This is the frame of a small hand plane, 1,500 a year, used among wood dust and damp hands. From the middle of the sole, nose toward +x, it carries: a 26.8 mm wide blade at 12°, its edge at x 9.5; a 3 mm cross dowel at x 0, z 12.2, pulled up with 1,600 N; M4 screws at x ±37, z 5.5, clamping runners to flat sides 33 mm apart; and a toe plate 27.3 wide and 2.5 thick, its front at x 41.5, with a boss 8 across and 8 high at x 31, which slides 5.1 mm back and is clamped by an M4 knob, its flange 12.5 across, on a deck at z 10. Below the bed, measured back from the edge, sit a swivel nut (8 across, 6.2 deep, at 37), held by an M3 screw from the left, and a 4 mm feed screw 3.5 deep, which reaches forward to 31.6 and runs out at the heel, and whose collar, yoke and flange, up to 7.5 wide and 6.9 deep, work between 41 and 53.

The body has to join a blade, its clamp, a feed and a sliding toe in one stiff piece, so I mill it from 6061-T6 bar and anodise it. Inside corners are round for the cutter.

Two cheeks, 2.8 mm thick, stand 27.4 mm apart. They guide the blade with 0.3 mm a side and rise to a peak over the dowel, where the pull is. The dowel's holes are reamed to 2.98 for a press fit.

The bed stops at x 6, where it is 3.5 × tan 12° = 0.74 mm thick, instead of running out to a feather edge. The throat ahead of it lets shavings rise.

The toe's recess is 2.5 deep. A deeper pocket takes its boss, and the pocket's ends limit the slide. That leaves 1.8 mm of deck above the boss, but the knob's flange also reaches the thick deck beside it.

Room for the feed leaves only about 0.7 mm of sole under the screw's slot. I accept that thin spot to keep the bed low.

The part in FreeCAD (millimetres):

```python
"""Body."""

import math

import FreeCAD as App
import Part
from FreeCAD import Vector

BREAK = 0.3
M4 = 4
M4_PITCH = 0.7
BODY_L, BODY_W, INNER_W, DECK_H = 92, 33, 27.4, 10
PEAK_H, PEAK_R, CHEEK_SLOPE, CHEEK_FOOT_X, CHEEK_FOOT_R, CHEEK_CHAMFER = 22, 4, 25, 21, 12, 1.5
BED_ANGLE, EDGE_X, THROAT_X, THROAT_R = 12, 9.5, 19, 3.2
LIP_X, LIP_R = 6, 2.2  # rear of the mouth
PIVOT_Z = 12.2
PIVOT_SINK = 4
PIVOT_TIGHT = 2.98
THUMB_X, THUMB_Z = 37, 5.5
SIDE_TAP, SIDE_DRILL = 7.4, 8.5  # depths of the M4 holes
KNOB_X = 31
KNOB_SLOT_W = 5.5
MOUTH_TRAVEL = 5.1
TOE_T = 2.5
TOE_END = 41.5
TOE_R = 4
TOE_END_GAP = 0.5
BOSS_D = 8
BOSS_TOP = 8
BOSS_GAP = 0.2
BLADE_L = 60.5
DRIVE_AT = 47.6
ADJUSTER_AT = 63.5
FEED_PITCH = 0.35
FEED_DEPTH = 3.5
ADVANCE = 7 * FEED_PITCH
RETRACT = 5 * FEED_PITCH
COLLAR_T = 1.8
FLANGE_T = 1.2
YOKE_L = 4.6
YOKE_PLAY = 0.01
CHANNEL_W, CHANNEL_DEPTH, CHANNEL_R, EXIT_W = 11, 7, 2.2, 8
SOCKET_D = 8
SOCKET_DEPTH = 6.2
SOCKET_PLAY = 0.02
THREAD_SLOT_W, THREAD_SLOT_DEPTH, THREAD_SLOT_AT = 5.5, 5.7, 30.3
SET_D = 3
SET_SUNK = 6
BED = App.Placement(Vector(EDGE_X, 0, 0), App.Rotation(Vector(0, 1, 0), BED_ANGLE))
YOKE_AT = DRIVE_AT - YOKE_L / 2
COLLAR_AT = YOKE_AT - YOKE_PLAY - COLLAR_T
SWIVEL_D = SOCKET_D - SOCKET_PLAY
SWIVEL_AT = COLLAR_AT - ADVANCE - SWIVEL_D / 2  # forward, the collar meets the swivel
CHANNEL_AT, CHANNEL_END = COLLAR_AT - ADVANCE - BREAK, YOKE_AT + YOKE_L + FLANGE_T + RETRACT  # backward, the flange meets the channel's end
SWIVEL = BED.multVec(Vector(-SWIVEL_AT, 0, -FEED_DEPTH))
UP = Vector(0, 0, 1)


def opening(rear, front, width, rear_r, front_r):
    """A rectangle on the centre line, with its own corner radius at each end."""
    y = width / 2
    return Part.Face(
        Part.Wire(
            [
                Part.makeLine(Vector(rear + rear_r, -y, 0), Vector(front - front_r, -y, 0)),
                Part.makeCircle(front_r, Vector(front - front_r, front_r - y, 0), UP, 270, 360),
                Part.makeLine(Vector(front, front_r - y, 0), Vector(front, y - front_r, 0)),
                Part.makeCircle(front_r, Vector(front - front_r, y - front_r, 0), UP, 0, 90),
                Part.makeLine(Vector(front - front_r, y, 0), Vector(rear + rear_r, y, 0)),
                Part.makeCircle(rear_r, Vector(rear + rear_r, y - rear_r, 0), UP, 90, 180),
                Part.makeLine(Vector(rear, y - rear_r, 0), Vector(rear, rear_r - y, 0)),
                Part.makeCircle(rear_r, Vector(rear + rear_r, rear_r - y, 0), UP, 180, 270),
            ]
        )
    )


def slot(rear, front, width):
    """A round-ended slot on the centre line, from end to end."""
    r = width / 2
    return Part.Face(
        Part.Wire(
            [
                Part.makeLine(Vector(rear + r, -r, 0), Vector(front - r, -r, 0)),
                Part.makeCircle(r, Vector(front - r, 0, 0), UP, -90, 90),
                Part.makeLine(Vector(front - r, r, 0), Vector(rear + r, r, 0)),
                Part.makeCircle(r, Vector(rear + r, 0, 0), UP, 90, 270),
            ]
        )
    )


THROAT = opening(LIP_X, THROAT_X, INNER_W, LIP_R, THROAT_R)
TOE_RECESS = opening(LIP_X, TOE_END + TOE_END_GAP, INNER_W, LIP_R, TOE_R)
BOSS_POCKET = slot(KNOB_X - MOUTH_TRAVEL - BOSS_D / 2, KNOB_X + BOSS_D / 2, BOSS_D + 2 * BOSS_GAP)
KNOB_SLOT = slot(KNOB_X - MOUTH_TRAVEL - KNOB_SLOT_W / 2, KNOB_X + KNOB_SLOT_W / 2, KNOB_SLOT_W)
CHANNEL = opening(-CHANNEL_END, -CHANNEL_AT, CHANNEL_W, CHANNEL_R, CHANNEL_R)
EXIT = opening(-ADJUSTER_AT, -DRIVE_AT, EXIT_W, CHANNEL_R, CHANNEL_R)
THREAD_SLOT = slot(-DRIVE_AT, -THREAD_SLOT_AT, THREAD_SLOT_W)


def cheek_outline():
    foot_z = PEAK_H - CHEEK_FOOT_X * math.tan(math.radians(CHEEK_SLOPE))
    half = [(BODY_L / 2 + 1, 0), (BODY_L / 2 + 1, DECK_H), (CHEEK_FOOT_X, foot_z)]
    return [*half, (0, PEAK_H), *[(-x, z) for x, z in reversed(half)]]


outline = [Vector(x, BODY_W / 2, z) for x, z in cheek_outline()]
body = Part.Face(Part.makePolygon(outline + outline[:1])).extrude(Vector(0, -BODY_W, 0))
feet = [e for e in body.Edges if abs(abs(e.CenterOfMass.x) - CHEEK_FOOT_X) < 0.01]
body = body.makeFillet(CHEEK_FOOT_R, feet)
peak = [e for e in body.Edges if e.CenterOfMass.z > PEAK_H - 0.01]
body = body.makeFillet(PEAK_R, peak)
rims = [e for e in body.Edges if e.CenterOfMass.z > DECK_H and abs(e.CenterOfMass.y) > INNER_W / 2]
body = body.makeChamfer(CHEEK_CHAMFER, rims)
body = body.common(Part.makeCylinder(BODY_L / 2, PEAK_H))

# Deck and bed, between the cheeks
body = body.cut(Part.makeBox(2 * BODY_L, INNER_W, PEAK_H, Vector(-BODY_L, -INNER_W / 2, DECK_H)))
blade_room = Part.makeBox(BLADE_L, INNER_W, PEAK_H, Vector(-BLADE_L, -INNER_W / 2, 0))
body = body.cut(blade_room.transformGeometry(BED.toMatrix()) if False else Part.Shape(blade_room).transformed(BED.toMatrix()))

# Chamfer round nose and heel
corner = [
    Vector(BODY_L / 2 - BREAK - 1, 0, DECK_H + 1),
    Vector(BODY_L / 2 + 1, 0, DECK_H - BREAK - 1),
    Vector(BODY_L / 2 + 1, 0, DECK_H + 1),
]
body = body.cut(Part.Face(Part.makePolygon(corner + corner[:1])).revolve(Vector(0, 0, 0), UP, 360))

# Mouth and knob slot
body = body.cut(THROAT.extrude(UP * DECK_H))
body = body.cut(KNOB_SLOT.extrude(UP * DECK_H))

# The toe's guide, and the pocket whose ends stop its boss
body = body.cut(TOE_RECESS.extrude(UP * TOE_T))
body = body.cut(BOSS_POCKET.extrude(UP * (BOSS_TOP + BOSS_GAP)))

# Room for yoke, adjuster and swivel
for room in (
    CHANNEL.extrude(UP * -CHANNEL_DEPTH),
    THREAD_SLOT.extrude(UP * -THREAD_SLOT_DEPTH),
    EXIT.extrude(UP * -THREAD_SLOT_DEPTH),
    Part.makeCylinder(SOCKET_D / 2, SOCKET_DEPTH, Vector(-SWIVEL_AT, 0, -SOCKET_DEPTH)),
):
    body = body.cut(room.transformed(BED.toMatrix()))

# The set screw's hole, behind the left runner
at = Vector(SWIVEL.x, BODY_W / 2, SWIVEL.z)
body = body.cut(Part.makeCylinder(SET_D / 2, BODY_W / 2, at, Vector(0, -1, 0)))
body = body.cut(Part.makeCylinder((M4 - M4_PITCH) / 2, SET_SUNK, at, Vector(0, -1, 0)))

# Pivot and thumbscrew holes in both sides
for side in (-1, 1):
    inward = Vector(0, -side, 0)
    at = Vector(0, side * BODY_W / 2, PIVOT_Z)
    body = body.cut(Part.makeCylinder(PIVOT_TIGHT / 2, BODY_W / 2, at, inward))
    body = body.cut(Part.makeCone(PIVOT_SINK / 2, 0, PIVOT_SINK / 2, at, inward))
    for x in (-THUMB_X, THUMB_X):
        at = Vector(x, side * BODY_W / 2, THUMB_Z)
        body = body.cut(Part.makeCylinder((M4 - M4_PITCH) / 2, SIDE_DRILL, at, inward))
        body = body.cut(Part.makeCylinder(M4 / 2, SIDE_TAP, at, inward))

result = body.removeSplitter()
Part.show(result)
```
